- Small cover where the power and safety cable enters the top of a window cleaning robot. The cable's pull is taken further inside; here it is only guided.
- Datum: the robot's centre, y along its length, heights from the floor of the channel that the part stands on.
- The cable, 6 mm, comes straight up at (0, −104) in a rubber grommet made for a 9 mm hole in a 1.8 mm wall.
- Beneath it the channel has an opening of 14 × 12 for the cable's plug, which must be hidden.
- Two round sockets, 7 across and with floors 5.3 below the channel, lie at (±13, −104). From under each floor a 2.9 mm screw stands 7.5 mm up.
- The next cap ends at y −94.3. It is 43 wide and 6.7 high, and the two must line up.
- The channel ends at y −113.
- Rain and cleaner; 30,000 a year.

The grommet fixes the roof: 1.8 mm thick, with a 9 mm hole over the cable. The neighbouring cap fixes the outline, 43 wide and 6.7 high, and a seam of 0.4 mm is left between the two.

Everything else hangs from the roof. Two bosses of 6.4 go down through the channel into the sockets and stand on their floors. They locate the cap and take the screws from below, so the top stays plain. Their pilot holes are 9.4 deep, more than the screws need, because a solid boss would leave a deep sink mark in the roof. The wall round each hole is still 2.1, thicker than the roof and about twice the 1.1 (60% of 1.8) that keeps a visible face free of sinks, so a shallow mark can show above each boss. The mould needs a fine texture on the cap's top face to hide it.

ABS stands rain and cleaner, and injection moulding gives the finished surface directly. The side walls are 1.5 thick with 1° of draft. Edges on top are rounded by 0.5, and the inside corner under the roof by 0.8. The open underside lets the part leave a plain two-part mould.

The part in FreeCAD (millimetres):

```python
"""Cable cap. Heights here are from the window's glass; the channel's floor, on which the cap stands, is at z = 68.3."""

import math
import FreeCAD as App
import Part
from FreeCAD import Vector

DRAFT = 1  # degrees, on moulded walls
SLIM_DRAFT = 0.6  # on deep walls and on faces that run
WALL = 2  # of the robot's mouldings
SMALL, USUAL, STRONG = 2.2, 2.9, 3.5  # thread-forming screws
PILOT = {SMALL: 1.75, USUAL: 2.3, STRONG: 2.8}
BOSS = {SMALL: 5.2, USUAL: 6.4, STRONG: 7.6}
SLIM_COVE = 0.8


def both(x, y):
    """A point and its mirrored twin across x = 0."""
    return [(x, y), (-x, y)]


BUMPER_TOP = 66
COVER_Z = BUMPER_TOP + 0.3
CHANNEL_Z = COVER_Z + WALL
CAP_HALF, CAP_TOP, CAP_WALL, CAP_END = 21.5, 75, 1.8, 113
CAP_SEAM_Y = -94.5
CAP_POST_Z = 63
CABLE_Y, GROMMET_HOLE = -104, 9
CABLE_CAP_POSTS = both(13, CABLE_Y)


def outline(x0, x1, y0, y1, z, r=0):
    """A rectangle at height z, its corners rounded by r."""
    if not r:
        return Part.makePolygon([Vector(x0, y0, z), Vector(x1, y0, z), Vector(x1, y1, z), Vector(x0, y1, z), Vector(x0, y0, z)])
    up = Vector(0, 0, 1)
    return Part.Wire([
        Part.makeLine(Vector(x0 + r, y0, z), Vector(x1 - r, y0, z)),
        Part.makeCircle(r, Vector(x1 - r, y0 + r, z), up, 270, 360),
        Part.makeLine(Vector(x1, y0 + r, z), Vector(x1, y1 - r, z)),
        Part.makeCircle(r, Vector(x1 - r, y1 - r, z), up, 0, 90),
        Part.makeLine(Vector(x1 - r, y1, z), Vector(x0 + r, y1, z)),
        Part.makeCircle(r, Vector(x0 + r, y1 - r, z), up, 90, 180),
        Part.makeLine(Vector(x0, y1 - r, z), Vector(x0, y0 + r, z)),
        Part.makeCircle(r, Vector(x0 + r, y0 + r, z), up, 180, 270),
    ])


def box(x0, x1, y0, y1, z0, z1, r=0):
    """A block from z0 up to z1, narrowing on the way by its draft."""
    t = (z1 - z0) * math.tan(math.radians(DRAFT))
    foot = outline(x0, x1, y0, y1, z0, r)
    head = outline(x0 + t, x1 - t, y0 + t, y1 - t, z1, r - t if r else 0)
    return Part.makeLoft([foot, head], True, True)


def pins(d, points, z0, z1):
    """Round pins from z0 to z1, narrowing on the way by the slim draft."""
    length = abs(z1 - z0)
    end = d / 2 - length * math.tan(math.radians(SLIM_DRAFT))
    return [Part.makeCone(d / 2, end, length, Vector(x, y, z0), Vector(0, 0, math.copysign(1, z1 - z0))) for x, y in points]


def round_top(piece, z, radius):
    """Rounds the edges that lie at height z."""
    return piece.makeFillet(radius, [e for e in piece.Edges if abs(e.CenterOfMass.z - z) < 0.01])


def cap(y0, y1, posts):
    """A grey cap from y0 to y1."""
    roof = CAP_TOP - CAP_WALL
    lid = box(-CAP_HALF, CAP_HALF, y0, y1, CHANNEL_Z, CAP_TOP, 0.8)
    lid = round_top(lid, CAP_TOP, 0.5)
    inset = CAP_WALL + 0.7 - 1
    hollow = box(-CAP_HALF + inset, CAP_HALF - inset, y0 + inset, y1 - inset, CHANNEL_Z, roof)
    lid = lid.cut(round_top(hollow, roof, SLIM_COVE))
    # Screw bosses, each cored nearly to its foot
    lid = lid.fuse(pins(BOSS[USUAL], posts, roof, CAP_POST_Z)).removeSplitter()
    foot = max(0.8, roof - CAP_POST_Z - 10 * PILOT[USUAL])
    return lid.cut(pins(PILOT[USUAL], posts, CAP_POST_Z, roof - foot))


lid = cap(-CAP_END, CAP_SEAM_Y - 0.2, CABLE_CAP_POSTS)
lid = lid.cut(Part.makeCylinder(GROMMET_HOLE / 2, CAP_WALL, Vector(0, CABLE_Y, CAP_TOP - CAP_WALL)))

result = lid
Part.show(result)
```
